Servo drives, motors and valves ride on the moving deck of a take-out robot and need a cover. z is measured from the deck's top, which spans x 70 to 480 and y 4 to 560.

- Contents: a drive panel up to z = 256, with resistors behind it to y = 546; cables up to z = 295.
- A beam and its casting leave through the front left corner. They fill x below 170, y below 290, z below 245. Under the cover, the casting's foot and ribs reach on to x = 270, from y = 12.
- A vacuum display, 50 mm square, faces right at y = 138, z = 231.
- A cable chain, 80 mm wide and up to z = 53, enters from the right at y = 415.
- Fixing: four M4 nuts on brackets at z = 32, two facing back (x = 220 and 400), two facing left (y = 340 and 470). A separate ABS foot, glued inside the right wall at y = 20 to 32, stands the free corner on the deck.
- A fan in the deck blows in up to 87 m³/h, which must get out.
- Flame-retardant, knock-resistant, lifted off by one person. 120 a year.

A cover of this size at 120 a year suits vacuum forming: one simple mould and 12 mm sheet, against a very large injection tool. The shell's surface is about 3.8 times its opening (0.77 against 0.205 m²), and the sheet thins as much: 12 mm leaves just over the 3 mm drawn, on average, where 3 mm would leave 0.8. The hood is about as deep as it is wide, so a plug pushes the hot sheet into the mould ahead of the vacuum. The sheet is flame-retardant ABS in its final colour, so scratches don't show another layer.

The shell is 357 x 575 x 348 mm and open below. Its walls lean 1.5 degrees to release from the mould. Shoulders of R50 and a back edge of R90 keep the sheet from thinning further at the corners and take knocks. The front edges have only R10: the wall comes out thinnest there, and must be measured on the first hood. The R90 begins at about z = 268, above the panel.

Everything else is routed afterwards. The front left notch runs to y = 300 and z = 255, 10 mm clear of the casting. The window is 56 mm square, and the chain's opening is 92 mm wide and reaches from the rim up to z = 64. Eight slots high in the left wall open 4,900 mm², so the fan's full flow leaves at about 5 m/s. The screw holes are 5.5 mm for M4, since formed sheet varies.

CAD program (build123d, mm):

```python
"""Hood."""

import math
from types import SimpleNamespace as Sizes
from build123d import *

CLEARANCE = {3: 3.4, 4: 4.5, 5: 5.5, 6: 6.6, 8: 9, 12: 13.5, 16: 17.5}
CHAIN_WIDE = Sizes(name="Wide chain", pitch=75, h=50, w=80, bolts=50, grams=105)
TRAVERSE_CHAIN_Y = 415
HOOD_X, HOOD_Y, HOOD_Z, HOOD_WALL, HOOD_DRAFT = (131, 488), (-3, 572), (10, 358), 3, 1.5
HOOD_SHOULDER, HOOD_BACK, HOOD_EDGE, HOOD_NOTCH = 50, 90, 10, (196, 300, 255)
HOOD_WINDOW, HOOD_WINDOW_AT = 56, (138, 231)
HOOD_VENTS, HOOD_VENT = ((360, 460), (252, 268, 284, 300)), (70, 8)
HOOD_BOLT_Z = 32
HOOD_BOLT_X = (220, 400)
HOOD_BOLT_Y = (340, 470)
WAYS = {"+X": (1, 0, 0), "-X": (-1, 0, 0), "+Y": (0, 1, 0), "-Y": (0, -1, 0), "+Z": (0, 0, 1), "-Z": (0, 0, -1)}
CUT = Mode.SUBTRACT


def pair(apart, middle=0):
    return middle - apart / 2, middle + apart / 2


def grid(firsts, seconds):
    return [(a, b) for a in firsts for b in seconds]


def frame(origin, z="+Z", x=None):
    """A place whose z and x point along the ways named."""
    return Plane(origin, x_dir=WAYS[x or ("+Y" if z[1] == "X" else "+X")], z_dir=WAYS[z]).location


def raised(places, height):
    return [p * Pos(0, 0, height) for p in places]


def outline(points):
    """A polygon; a third number rounds that corner."""
    with BuildSketch() as sketch:
        Polygon(*[p[:2] for p in points], align=None)
        for p in points:
            if len(p) > 2 and p[2]:
                fillet(sketch.vertices().sort_by_distance((*p[:2], 0))[0], p[2])
    return sketch.sketch


def oblong(us, vs, r=0):
    (u0, u1), (v0, v1) = sorted(us), sorted(vs)
    return outline([(u0, v0, r), (u1, v0, r), (u1, v1, r), (u0, v1, r)])


def slots(spots, between, width, angle=0):
    with BuildSketch() as sketch:
        with Locations(*spots):
            SlotCenterToCenter(between, width, rotation=angle)
    return sketch.sketch


def across(axis, level):
    """The sketch plane square to an axis: (y, z) across X, (x, z) across Y, (x, y) across Z."""
    return {"X": Plane.YZ.offset(level), "Y": Plane.XZ.offset(-level), "Z": Plane.XY.offset(level)}[axis]


def prism(sketch, axis, span, mode=Mode.ADD):
    extrude(across(axis, min(span)) * sketch, abs(span[1] - span[0]), dir=WAYS["+" + axis], mode=mode)


def disc(d, zs, mode=Mode.ADD, places=(Location(),)):
    with Locations(*raised(places, sum(zs) / 2)):
        Cylinder(d / 2, abs(zs[1] - zs[0]), mode=mode)


def drill(places, d, depth):
    disc(d, (-depth, 0), CUT, places)


HOOD_INSET = HOOD_WALL + (HOOD_BOLT_Z - HOOD_Z[0]) * math.tan(math.radians(HOOD_DRAFT))
HOOD_ANGLES = ([frame((x, HOOD_Y[1] - HOOD_INSET, 0), x="-Y") for x in HOOD_BOLT_X]
               + [frame((HOOD_X[0] + HOOD_INSET, y, 0)) for y in HOOD_BOLT_Y])
HOOD_BOLT = Pos(0, 0, HOOD_BOLT_Z) * Rot(0, HOOD_DRAFT - 90, 0)


def hood_body(inset, below=0):
    """The hood's skin, or the room inside it; below carries it on under the rim."""
    lean = math.tan(math.radians(HOOD_DRAFT))
    sections = []
    for z in (HOOD_Z[0] - below, HOOD_Z[1] - inset):
        d = inset + (z - HOOD_Z[0]) * lean
        sections.append(across("Z", z) * oblong((HOOD_X[0] + d, HOOD_X[1] - d), (HOOD_Y[0] + d, HOOD_Y[1] - d)))
    with BuildPart() as body:
        loft(sections, ruled=True)
        fillet(body.edges().group_by(Axis.Z)[-1].sort_by(Axis.Y)[-1], HOOD_BACK - inset)
        shoulders = [e for e in body.edges() if e.center().Z > HOOD_Z[0] + 1 and e.center().Y > HOOD_SHOULDER
                     and abs(e.center().X - sum(HOOD_X) / 2) > 1]
        fillet(shoulders, HOOD_SHOULDER - inset)
        fillet(body.faces().sort_by(Axis.Y)[0].edges().sort_by(Axis.Z)[1:], HOOD_EDGE - inset)
    return body.part


(x, y, z), (wy, wz) = HOOD_NOTCH, HOOD_WINDOW_AT
with BuildPart() as hood:
    add(hood_body(0))
    add(hood_body(HOOD_WALL, 1), mode=CUT)
    prism(outline([(HOOD_Y[0] - 1, 0), (y, 0), (y, z, 20), (HOOD_Y[0] - 1, z)]), "X", (0, x), CUT)
    prism(oblong(pair(HOOD_WINDOW, wy), pair(HOOD_WINDOW, wz), 4), "X", (HOOD_X[1] - 20, HOOD_X[1]), CUT)
    prism(oblong(pair(CHAIN_WIDE.w + 12, TRAVERSE_CHAIN_Y), (0, CHAIN_WIDE.h + 14), 6), "X", (HOOD_X[1] - 20, HOOD_X[1] + 1), CUT)
    prism(slots(grid(*HOOD_VENTS), *HOOD_VENT), "X", (HOOD_X[0], HOOD_X[0] + 20), CUT)
    drill(raised([p * HOOD_BOLT for p in HOOD_ANGLES], 2 * HOOD_WALL), CLEARANCE[5], 3 * HOOD_WALL)

result = hood.part
```
